A small water pump hums in a floor robot, and the chassis makes the sound louder. We want it held upright without screws, and quietened.

The pump weighs 30 g. Its round lower body is 16 mm thick and 24 mm high, with a wider head above. It stands in a moulded cup on the chassis floor. The cup is 10 mm high, with a bore of 18.4 mm at the bottom that widens to 18.6 mm at the top. Thin hoses pull lightly on the head, and the robot gets carried about and knocked. Some water may drip here. The line pushes everything in from above by hand. 200,000 robots a year, with one pump each.

A rubber ring between pump and cup can hold by friction and damp the hum at the same time. EPDM stands water and keeps its spring for years.

The gap between pump and cup is 1.2 to 1.3 mm. I give the ring six upright ribs. There it is 1.6 mm thick, with a 15.8 mm bore and a 19 mm outside, so it is squeezed by about a fifth to a quarter. That grips the pump against the pull of its hoses. A plain ring of this thickness would be too tight to push in by hand. EPDM of 50 Shore A, squeezed so far, presses with about 0.6 MPa. On π × 16 × 10 = 500 mm² that would make 300 N, and with a dry friction of 0.5 the push would take 150 N. A plain ring would also seal the cup, so trapped air would push the pump back up.

The ribs are 2 mm wide and 0.8 mm high. They touch the pump on only 6 × 2 × 9 = 108 mm², so the push takes about 30 N, still a hundred times the pump's weight. Between them the bore is 17.4 mm. Seen from above, the rubber then covers 55 mm² of a gap that has 65 mm² at the bottom of the cup. The other 10 mm² take the rubber that is displaced, and let the air out. With a 17 mm bore the rubber would cover 64 mm², and would press almost all round again. Drips can run in between the ribs too, so the pump's lower body has to be closed below.

The ring is 10 mm high, the full height of the cup, so the pump can't tilt and touch the plastic at the rim.

The pump stands on a lip at the ring's foot, 1 mm thick with a 10 mm hole. Without it, the pump would stand on the bare chassis floor, and its hum would go straight in. The lip lifts the pump by 1 mm, which its hoses take up. Outside, the foot tapers to 18.2 mm. That leads the ring into the cup, and keeps the lip from being squeezed out of flat.

The model, in CadQuery:

```python
"""Pump sleeve."""

import cadquery as cq

PUMP_SLEEVE = (15.8, 19, 10)  # bore at the ribs, outside and height
RIBS, RIB_WIDE, WALL_BORE = 6, 2, 17.4  # the bore between the ribs lets the air out
LIP, LIP_HOLE, FOOT = 1, 10, 18.2  # the pump stands on the lip; the foot's outside clears the cup

bore, outside, high = PUMP_SLEEVE
sleeve = (
    cq.Workplane("XZ")
    .polyline([
        (LIP_HOLE / 2, 0),
        (FOOT / 2, 0),
        (outside / 2, 2 * LIP),
        (outside / 2, high),
        (WALL_BORE / 2, high),
        (WALL_BORE / 2, LIP),
        (LIP_HOLE / 2, LIP),
    ])
    .close()
    .revolve(360, (0, 0), (0, 1))
)

# the ribs, rooted in wall and lip
ribs = (
    cq.Workplane("XY")
    .polarArray(bore / 2, 0, 360, RIBS)
    .box(1, RIB_WIDE, high, centered=(False, True, False))
)

result = sleeve.union(ribs)
```
